A quick-release lever clamps a removable module to a machine's body, but a cover stands between the lever and the module. This piece carries the lever's force past the cover.

- The lever has an M6 stud and a hub with a 10 mm face.
- From the module's outer face to the cover's top is 32.3 mm.
- The cover is aluminium, 14 mm wide where the stud passes, and may be bored up to 10 mm.
- The force is about 2,000 N at a firm pull.
- None of it may go into the cover.
- The piece must move freely along the stud, wet or dry, and be quick to take out.
- Three needed a year.

A plain tube is enough, turned and drilled from 303 bar, which stands up to water and repeated clamping.

Its length decides whether it works. At 33 mm it stands 0.7 mm proud of the cover, so the lever's hub lands on the tube and never on the cover.

The bore is 6.2 mm, loose on the M6 stud. The outside is 9 mm: inside the hub's 10 mm face, and small enough for a 9.2 mm hole that leaves 2.4 mm of cover on each side. The ring between has 33 mm² of section, so 2,000 N presses it with about 60 MPa, far below the steel's yield.

There is no flange or thread, and nothing holds the tube on the stud. When the lever is drawn out, the tube may stay in the cover or drop off. If it stays, it is still quick to take out: the module must lift 4 mm off its dowels to come away, and that pushes the tube to 4.7 mm proud of the cover, enough for fingers to grip. See that it is in place before clamping: without it the hub lands on the cover, and the module stays loose though the lever feels tight.

The part in CadQuery (millimetres):

```python
"""Lever sleeve. Slides in the cover, so that the lever squeezes the module and not the cover"""

import cadquery as cq

SLEEVE_D = 9
SLEEVE_BORE = 6.2
SLEEVE_L = 33

result = (
    cq.Workplane("XY")
    .circle(SLEEVE_D / 2)
    .circle(SLEEVE_BORE / 2)
    .extrude(SLEEVE_L)
)
```
